Two of these discs per unit, 1,200 a year, turn the motion of three crankshafts into slow, strong rotation in a robot joint. Each orbits by 2.5 mm, the two in opposite phase, inside forty 12 mm pins on a 285 mm circle, graded to 0.004 mm play in the housing's grooves, and passes half of 11,025 Nm at peak. The cranks stand on an 81 mm radius, and their rollers run directly in 76 mm bores of the disc. Both discs share a 40 mm gap between bearing rings, which guide them at 240 to 252 mm diameter. A 60 mm shaft passes through the centre, and three rounded triangular pillars, from radius 51 to 115 and 82 mm wide, pass midway between the cranks. Play at the joint has to stay under 1.5 arcmin.

Forty pins call for 39 lobes. They stand a quarter pitch off the crank bores, so that a disc turned over is half a pitch on, which is what the opposite phase needs: one part serves in both places.

Pins and rollers both roll on the disc itself, so it is 16MnCr5, case-hardened. The blank is cut from plate, and lobes, bores and windows are milled in one set-up, which ties them together. After hardening, faces and bores are ground. The lobes go out for form grinding from the bores, because they set the play: the profile and the pins' 0.004 mm play together leave about 0.008 mm on the working flanks.

Each disc is 19.9 mm wide in its 20 mm half of the gap. The 68 mm centre bore and the windows both keep 1.5 mm clear at full orbit. The thinnest web, between a crank bore and the centre bore, is 9 mm. Outside radius 119 the disc is an unbroken ring, where the bearing rings guide it.

CAD program (build123d, mm):

```python
"""Cycloid disc."""

import math
from build123d import *

BREAK = 0.5  # chamfer of the crank bores
PINS, PIN_D, PIN_CIRCLE = 40, 12, 285
LOBES = PINS - 1
THROW = 2.5
RELIEF = 0.025  # the lobes are generated on a pin circle this much smaller in radius,
FULLNESS = 0.014  # by a pin this much smaller in radius: with the pins' play of 0.004 that leaves 0.008 on the working flanks and 0.015 at tips and roots
LOBE_PHASE = 90 / LOBES  # a quarter pitch off the crank bores, so that a disc turned over is half a pitch on
LOBE_KNOTS = (0, 0.04, 0.08, 0.13, 0.21, 0.36)  # where the arcs of half a lobe meet, as parts of a pitch
DISC_ROOM, DISC_PLAY, DISC_BORE = 20, 0.1, 68
DISC_W = DISC_ROOM - DISC_PLAY
ECCENTRIC_D = 52
ROLLER_D = 12
CAGE_OD = ECCENTRIC_D + 2 * ROLLER_D
MODULE = 1.5
SUN_TEETH = 36
PLANET_TEETH = 72
CRANKS, CRANK_R = 3, MODULE * (SUN_TEETH + PLANET_TEETH) / 2
CRANK_ANGLES = [k * 360 / CRANKS for k in range(CRANKS)]
PILLAR_ANGLES = [a + 180 / CRANKS for a in CRANK_ANGLES]
PILLAR_IN = 66
PILLAR_OUT = 100
PILLAR_SPREAD = 15
PILLAR_ROUND = 15
WINDOW_ROUND = PILLAR_ROUND + THROW + 1.5


def polar(radius, angle):
    return radius * math.cos(math.radians(angle)), radius * math.sin(math.radians(angle))


def polar_copies(line, count):
    return [edge.rotate(Axis.Z, k * 360 / count) for k in range(count) for edge in line.edges()]


def lobe_point(turn):
    """Point and direction of the disc's rim, the pins' path less their radius; turn runs from 0 at a root to 1 at the next."""
    t, radius = 2 * math.pi * turn / LOBES, PIN_CIRCLE / 2 - RELIEF
    path = Vector(radius * math.cos(t) - THROW * math.cos(PINS * t), radius * math.sin(t) - THROW * math.sin(PINS * t))
    way = Vector(THROW * PINS * math.sin(PINS * t) - radius * math.sin(t), radius * math.cos(t) - THROW * PINS * math.cos(PINS * t)).normalized()
    return (path + Vector(-way.Y, way.X) * (PIN_D / 2 - FULLNESS)).rotate(Axis.Z, LOBE_PHASE), way.rotate(Axis.Z, LOBE_PHASE)


def lobe_arcs():
    """One lobe, from root to root, as pairs of tangent arcs that keep within 0.001 of the true curve."""
    knots = [lobe_point(turn) for turn in (*LOBE_KNOTS, 0.5, *(1 - t for t in reversed(LOBE_KNOTS)))]
    with BuildLine() as lobe:
        for (start, way), (end, end_way) in zip(knots, knots[1:]):
            chord, bend = end - start, math.asin(end_way.cross(way).Z)
            joint = (start + end) / 2 + Vector(-chord.Y, chord.X) * math.tan(bend / 4) / 2
            first = TangentArc(start, joint, tangent=way)
            TangentArc(joint, end, tangent=first % 1)
    return lobe.line


def cycloid_outline():
    lobe = lobe_arcs()
    with BuildSketch() as outline:
        make_face(polar_copies(lobe, LOBES))
    return outline.sketch


def pillar_outlines(rounding):
    """The three shield-shaped pillars or, with a larger rounding, the discs' windows round them."""
    with BuildSketch() as shield:
        with BuildLine():
            Polyline(polar(PILLAR_OUT, PILLAR_SPREAD), (PILLAR_IN, 0), polar(PILLAR_OUT, -PILLAR_SPREAD))
            ThreePointArc(polar(PILLAR_OUT, -PILLAR_SPREAD), (PILLAR_OUT, 0), polar(PILLAR_OUT, PILLAR_SPREAD))
        make_face()
        offset(amount=rounding)
    with BuildSketch() as shields:
        with PolarLocations(0, CRANKS, PILLAR_ANGLES[0]):
            add(shield.sketch)
    return shields.sketch


with BuildPart() as disc:
    with BuildSketch():
        add(cycloid_outline())  # form-ground from the crank bores after hardening; sent out for it, as the shop's grinder has no contour
        Circle(DISC_BORE / 2, mode=Mode.SUBTRACT)
        add(pillar_outlines(WINDOW_ROUND), mode=Mode.SUBTRACT)
        with PolarLocations(CRANK_R, CRANKS):
            Circle(CAGE_OD / 2, mode=Mode.SUBTRACT)
    extrude(amount=DISC_W)
    chamfer([e for e in disc.edges().filter_by(GeomType.CIRCLE) if abs(e.radius - CAGE_OD / 2) < 0.01], BREAK)

result = disc.part
```
